A pallet robot's two fork legs and body meet at this cross member, from which a hoist lifts up to 220 kg. Positions are from centreline and floor: 10 mm leg plates cross it at ±188 and ±322, up to 76; lift screws press 14 kN forward through 47 mm bearings at (±255, 48), with 38 mm spigots and M6 at (±215 and ±295, 29 and 47); guide caps need M8 at (±215 and ±295, 233), switches M8 x 1 at (±302, 84 and 183), the shell M5 at (0 and ±290, 270), a fuse block M4 at (−182 and −94, 277), the steering drive M6 at (135, 176). A bridge plate joins its front at 233 to 245. Skirts fix to its ends, ±335.5, by M5 at 130 and 159; sensors look past at 200; 3 mm cables pass at (±180, 64), into 6 mm tubes that begin behind it. Build 200 yearly, between heights 10 and 305.

Nearly everything here is a hole at a given place in one plane, so the part is a flat plate, laser-cut from S355, then drilled and tapped. S355 welds readily to the legs and the bridge.

It is 671 mm wide, to meet both skirts, and runs from 15 to 285 mm above the floor. At 12 mm thick, the M5 threads in its ends keep 3.5 mm of steel on each side.

The four leg slots are 10.2 mm wide and open downward, so the leg plates slide up into them before welding. The 38 mm holes leave a 4.5 mm ledge under each 47 mm bearing, and the screw's thrust goes straight into the plate.

Two 20 mm lifting eyes at (±215, 260) have 15 mm of steel above them. They lie in one line, and the forks and their legs outweigh the body about it: hung from the eyes alone, the robot would swing forks down. So at every lift a third sling, of 30 mm webbing, goes under both fork legs to hold it level, with protective sleeves where the plate edges of the legs and forks could cut it. It lies between the two load rollers of each leg, which keep it from sliding toward the hook, and "3 slings" is painted beside each eye. Rounded notches in the ends clear the sensors' view, and small notches beside the inner leg slots pass the cables to their tubes.

The part in CadQuery (millimetres):

```python
"""Bulkhead, drawn lying flat: x runs across from the centreline, y is the height over the floor, and z runs forward from the rear face."""

import math
import cadquery as cq

REAR_HALF = 340
SHELL_T = 1.5
SKIRT_T = 2
COVER_GAP = 1
BACK_SCREW_Z = 270
BACK_SCREW_X = (-290, 0, 290)
SKIRT_SCREW_Y, SKIRT_SCREW_Z = -9, (130, 159)
FORK_X = 255
LEG_GAP = 124
LEG_T = 10
LEG_LOW = 15
LEG_TOP = 76
BULKHEAD_Y, BULKHEAD_T, BULKHEAD_TOP = -3, 12, 285
FEED_X = -138
EYE_AT, EYE_D = (215, 260), 20  # for shackles of 1 t; the jaw of a 500 kg one is no wider than the plate
TUBE_D = 6
TUBE_Z = 64
LOAD_SENSOR_Z = 200
FORK_T = 5
LINK = 120
LINK_LOW = 15
LINK_HIGH = 60
PIVOT_Z = 31
LIFT_ROLLER = (15, 35, 16)
SCREW_Z = 48
THRUST_HOLE = 38
THRUST_SCREWS = [(u, v) for u in (-40, 40) for v in (-19, -1)]
GUIDE_U = 47
SLEEVE_BLOCK = (128, 32, 25)
CAP_Z = 210
CAP_SCREW = (40, 23)
LIMIT_OVER = 0.5  # the limit switches trip so far past the ends of the stroke, before the nut meets a collar; their gap trims the point
STEER_PLATE_Z = 170
STEER_PLATE_T = 12
STEER_PLATE_SCREW_X = 135
FEED_Z = 277
TAB = 4
DISTRIBUTION_BLOCK = (44, 80, 30)
SIDES = (-1, 1)
PITCH = {3: 0.5, 4: 0.7, 5: 0.8, 6: 1, 8: 1.25}
CLEAR = {3: 3.4, 4: 4.5, 5: 5.5, 6: 6.6, 8: 9}


def sin(degrees):
    return math.sin(math.radians(degrees))


WEB_X, GUSSET_X = FORK_X - LEG_GAP / 2 - LEG_T, FORK_X + LEG_GAP / 2  # inner faces of the leg plates
BULKHEAD_HALF = REAR_HALF - SHELL_T - COVER_GAP - SKIRT_T
BAR_Z = PIVOT_Z + LINK * sin(LINK_HIGH)
FORK_Z = BAR_Z + LIFT_ROLLER[1] / 2  # underside of the raised fork's top
STROKE = LINK * (sin(LINK_HIGH) - sin(LINK_LOW))
LIMIT_Z = (FORK_Z + FORK_T - STROKE - LIMIT_OVER, FORK_Z + FORK_T + SLEEVE_BLOCK[2] + LIMIT_OVER)  # they see the sleeve block's lower and upper edges
WELL_SCREWS = [(FEED_X + s * (DISTRIBUTION_BLOCK[1] / 2 + TAB), FEED_Z) for s in SIDES]


def blind_thread(face, size, depth, inward):
    """A tapped hole, drilled three pitches deeper."""
    thread = face.circle(size / 2).extrude(inward * depth)
    drill = face.circle(round(size - PITCH[size], 1) / 2).extrude(inward * (depth + 3 * PITCH[size]))
    return thread.union(drill)


slots = [(s * (x + LEG_T / 2), 0) for s in SIDES for x in (WEB_X, GUSSET_X)]
plate = (
    cq.Workplane("XY")
    .moveTo(0, (LEG_LOW + BULKHEAD_TOP) / 2)
    .rect(2 * BULKHEAD_HALF, BULKHEAD_TOP - LEG_LOW)
    .extrude(BULKHEAD_T)
    .pushPoints(slots)
    .rect(LEG_T + 0.2, 2 * LEG_TOP)
    .cutBlind(BULKHEAD_T)
    # the load sensors look through here
    .pushPoints([(s * BULKHEAD_HALF, LOAD_SENSOR_Z) for s in SIDES])
    .slot2D(24, 12)
    .cutBlind(BULKHEAD_T)
    # for the tip sensors' cables
    .pushPoints([(s * (WEB_X - TUBE_D / 2), TUBE_Z) for s in SIDES])
    .rect(TUBE_D + 4, 12)
    .cutBlind(BULKHEAD_T)
    # lifting eyes, each marked "3 slings"
    .pushPoints([(s * EYE_AT[0], EYE_AT[1]) for s in SIDES])
    .circle(EYE_D / 2)
    .cutBlind(BULKHEAD_T)
    .pushPoints([(s * FORK_X, SCREW_Z) for s in SIDES])
    .circle(THRUST_HOLE / 2)
    .cutBlind(BULKHEAD_T)
    .pushPoints([(s * FORK_X + u, SCREW_Z + v) for s in SIDES for u, v in THRUST_SCREWS])
    .circle(CLEAR[6] / 2)
    .cutBlind(BULKHEAD_T)
    .pushPoints([(s * FORK_X + k * CAP_SCREW[0], CAP_Z + CAP_SCREW[1]) for s in SIDES for k in SIDES])
    .circle(CLEAR[8] / 2)
    .cutBlind(BULKHEAD_T)
    .pushPoints([(s * (FORK_X + GUIDE_U), z) for s in SIDES for z in LIMIT_Z])
    .circle(8 / 2)  # M8 x 1
    .cutBlind(BULKHEAD_T)
    .pushPoints([(x, BACK_SCREW_Z) for x in BACK_SCREW_X])
    .circle(5 / 2)  # M5
    .cutBlind(BULKHEAD_T)
    .pushPoints(WELL_SCREWS)
    .circle(4 / 2)  # M4
    .cutBlind(BULKHEAD_T)
    .pushPoints([(STEER_PLATE_SCREW_X, STEER_PLATE_Z + STEER_PLATE_T / 2)])
    .circle(CLEAR[6] / 2)
    .cutBlind(BULKHEAD_T)
)
for s in SIDES:
    for z in SKIRT_SCREW_Z:
        face = cq.Workplane("YZ", origin=(s * BULKHEAD_HALF, z, BULKHEAD_Y - SKIRT_SCREW_Y))
        plate = plate.cut(blind_thread(face, 5, 12, -s))

result = plate
```
